- This removable cover completes the top of a drone's body over its wing.
- Datum: x left, y aft from the nose, z up from the skids, in mm.
- The opening runs from y = 336 to 592, above a deck at z = 134. The body is 150 wide there, and its back is at z = 165 at y = 440.
- The wing lies on the deck with its leading edge at y = 352. Its chord is 225 and its greatest thickness 26.3.
- An M3 thread in the wing is at (0, 432), with its pad at z = 160.6.
- The deck has two 4.4 mm holes at (±51, 343).
- A hatch with a 1 mm wall ends at y = 335.7; rain must not enter between the two.
- Only air loads act. It comes off by hand, straight up.
- Yearly need: 120.

The cover must follow the body outside and the wing inside, then lift straight off. Printed PA12 gives both shapes in one piece without tooling. The wall is 1 mm.

The cut-out follows the wing with 0.2 mm clearance, except behind the trailing edge. The wing ends at y = 577; a cut-out that ends level with it would touch it, and the pegs let the cover slide 0.2 mm forward. So the cut-out runs on to y = 577.5, and at least 0.3 mm stays free. Below the wing's nose it runs straight down, since a closed outline would hook under the leading edge. Where the cover would thin out over the wing's back, I trim it to avoid a feather edge.

Two 4 mm pegs with chamfered ends locate the front in the deck. One screw through a 14 mm boss holds the cover down at the middle of the wing.

A gutter continues 6 mm forward under the hatch, so the hatch comes off first. Water that enters the joint lands in it. The body's back falls toward the nose there, so from a plain band the water would run off the front edge into the body. The gutter's floor therefore lies 2 mm below the top of a lip, 1 mm thick, along its front edge, and the water runs to the sides. Each end has a bottom and a rear wall, both 1 mm thick, and the bottom stands on the deck. Each lower front corner of the cover has a notch 2 mm long and 4 mm high, cut through to the gutter, where the water leaves the body. The gutter stays 0.3 mm clear of the hatch's wall, so that the hatch lifts freely; the notches are far wider than this gap, so the water drains through them.

The part in FreeCAD (millimetres):

```python
"""Wing fairing."""

import math
import FreeCAD as App
import Part
from FreeCAD import Vector

SIDES = (1, -1)  # left, right
PLAY = 0.2
PLY = 3
POD_ROWS = [(40, 22, 80, 124, 2.0), (115, 50, 51, 143, 2.5), (220, 69, 28, 155, 3.0), (330, 75, 20, 162, 3.3), (440, 75, 19, 165, 3.4),
            (550, 70, 22, 160, 3.2), (680, 58, 44, 149, 2.8), (810, 51, 63, 143, 2.5), (920, 48, 72, 142, 2.4), (1020, 40, 82, 140, 2.2)]
WALL, THIN, SEAM_DRAFT = 1.0, 0.8, 0.06
HATCH_END = 336
SADDLE_END = 592
SEAM = 0.3
SADDLE_R = 10
DECK_Z, GUTTER, GUTTER_DEEP = 134, 6, 2
FAIRING_DOWELS = [(side * 51, HATCH_END + 7) for side in SIDES]
DOWEL = 4
CHORD = 225
WING_Y = 352
CUT_END = CHORD + 0.5  # the cut-out runs on behind the trailing edge, since the pegs let the cover slide forward
UPPER = [(CHORD, 0.5, 0), (116.5, 26.3, 400), (45, 26.3, 180), (10.5, 19, 38), (0, 9.6, 4), (0, 7.3, 0)]
LOWER = [UPPER[-1], (0, 4.6, 3), (7.5, 1.7, 25), (36, 0, 400), (CHORD, 0, 0)]
BACK_SLOPE = (UPPER[1][1] - UPPER[0][1]) / (CHORD - UPPER[1][0])
THUMB_Y = 80
PAD_Z = 26.6
M3_CLEAR = 3.4


def sin(degrees):
    return math.sin(math.radians(degrees))


def cos(degrees):
    return math.cos(math.radians(degrees))


def block(xs, ys, zs):
    """A box between two values on each axis."""
    return Part.makeBox(*(abs(b - a) for a, b in (xs, ys, zs)), Vector(min(xs), min(ys), min(zs)))


def pod_outline(y, half, low, high, power, inset):
    """One section of the pod; both halves lean in from the seam for their draft."""
    middle, half, tall = (low + high) / 2, half - inset, (high - low) / 2 - inset
    turns = range(-90, 91, 15)
    reach = [(abs(cos(a)) ** power + abs(sin(a)) ** power) ** (-1 / power) for a in turns]
    flank = [(half * r * cos(a), middle + tall * r * sin(a) * (1 - SEAM_DRAFT * r * cos(a))) for r, a in zip(reach, turns)]
    edges = []
    for side in SIDES:
        curve = Part.BSplineCurve()
        curve.interpolate(Points=[Vector(side * x, y, z) for x, z in flank], Parameters=[float(k) for k in range(len(flank))])
        edges.append(curve.toShape())
    return Part.Wire(edges)


def pod_body(inset):
    return Part.makeLoft([pod_outline(*row, inset) for row in POD_ROWS], True, False, False, 8)


def pod_length(inset, start, end, above=-10):
    return pod_body(inset).common(block((-100, 100), (start, end), (above, 200)))


def dowel_posts(places):
    return [Part.makeCylinder((DOWEL + 2) / 2, 176 - (DECK_Z - 5), Vector(x, y, DECK_Z - 5)) for x, y in places]


def dowel_peg():
    peg = Part.makeCylinder(DOWEL / 2, PLY + 1, Vector(0, 0, -PLY - 1))
    return peg.makeChamfer(0.8, [e for e in peg.Edges if e.BoundBox.ZMax < -PLY])


def contour(corners, inset=0.0):
    """Straights and arcs along rounded corners, moved inward by inset."""
    points = [Vector(0, u, v) for u, v, _ in corners]
    ways = [(b - a).normalize() for a, b in zip(points, points[1:])]
    inward = [Vector(0, -way.z, way.y) for way in ways]
    edges, last = [], points[0] + inward[0] * inset
    for k in range(1, len(points) - 1):
        radius = corners[k][2]
        leg = radius * math.tan(ways[k - 1].getAngle(ways[k]) / 2)
        start = points[k] - ways[k - 1] * leg + inward[k - 1] * inset
        end = points[k] + ways[k] * leg + inward[k] * inset
        centre = points[k] - ways[k - 1] * leg + inward[k - 1] * radius
        middle = centre - (inward[k - 1] + inward[k]).normalize() * (radius - inset)
        edges += [Part.LineSegment(last, start).toShape(), Part.Arc(start, middle, end).toShape()]
        last = end
    return [*edges, Part.LineSegment(last, points[-1] + inward[-1] * inset).toShape()]


def wing_section(inset=0.0, end=CHORD):
    """The wing's section, made smaller by inset and cut off square at end."""
    top = end + inset * math.sin(math.atan(BACK_SLOPE))
    edges = contour([(top, UPPER[0][1] + BACK_SLOPE * (CHORD - top), 0), *UPPER[1:-1], *LOWER[1:-1], (end, 0, 0)], inset)
    back = Part.LineSegment(edges[-1].Vertexes[-1].Point, edges[0].Vertexes[0].Point).toShape()
    return Part.Face(Part.Wire([*edges, back]))


def wing(inset, end):
    """The wing in its place, right across the pod."""
    return wing_section(inset, end).translated(Vector(-100, WING_Y, DECK_Z)).extrude(Vector(200, 0, 0))


def middle_normal(face):
    u0, u1, v0, v1 = face.ParameterRange
    return face.normalAt((u0 + u1) / 2, (v0 + v1) / 2)


thumb, seat = (0, WING_Y + THUMB_Y), DECK_Z + PAD_Z
bare_wing = wing(-PLAY - THIN, CUT_END).cut(pod_body(0.1))

# laps under the hatch; its ends stand on the deck
gutter = pod_length(WALL + SEAM, HATCH_END - GUTTER, HATCH_END + 3, DECK_Z)
gutter = gutter.fuse(pod_length(WALL / 2, HATCH_END, HATCH_END + 3, DECK_Z)).removeSplitter()
gutter = gutter.cut(pod_body(WALL + SEAM + GUTTER_DEEP + WALL))
# the trough, between front lip and rear wall
trough = pod_length(0, HATCH_END - GUTTER + WALL, HATCH_END + 2, DECK_Z + WALL).cut(pod_body(WALL + SEAM + GUTTER_DEEP))
gutter = gutter.cut(trough)

fairing = pod_length(0, HATCH_END, SADDLE_END + 5)
fairing = fairing.cut(pod_body(WALL).cut(dowel_posts(FAIRING_DOWELS)))

saddle = block((-100, 100), (0, SADDLE_END - SEAM), (DECK_Z, DECK_Z + 80))
saddle = saddle.makeFillet(SADDLE_R + SEAM, [e for e in saddle.Edges
                                             if e.BoundBox.YMin > SADDLE_END - 1 and e.BoundBox.ZMax < DECK_Z + 1])
saddle = saddle.cut(wing(-PLAY, CUT_END))
saddle = saddle.cut(block((-100, 100), (WING_Y - PLAY, WING_Y - PLAY + CHORD / 2), (DECK_Z - 1, DECK_Z + UPPER[-1][1])))
fairing = fairing.common(saddle.removeSplitter())

for back in bare_wing.Faces:  # no feather edge where it meets the wing
    if middle_normal(back).z > 0.9:
        fairing = fairing.cut(back.translated(Vector(0, 0, 0.5)).extrude(Vector(0, 0, -2)))
fairing = fairing.cut(block((-100, 100), (HATCH_END - 1, HATCH_END + 2), (DECK_Z - 1, DECK_Z + 4)))  # notches where the gutter drains
fairing = fairing.fuse(gutter).removeSplitter()
fairing = fairing.fuse([dowel_peg().translated(Vector(x, y, DECK_Z)) for x, y in FAIRING_DOWELS])
fairing = fairing.fuse(Part.makeCylinder(7, 5, Vector(*thumb, seat))).removeSplitter()
fairing = fairing.cut(Part.makeCylinder(M3_CLEAR / 2, 7, Vector(*thumb, seat - 1)))

result = fairing
Part.show(result)
```
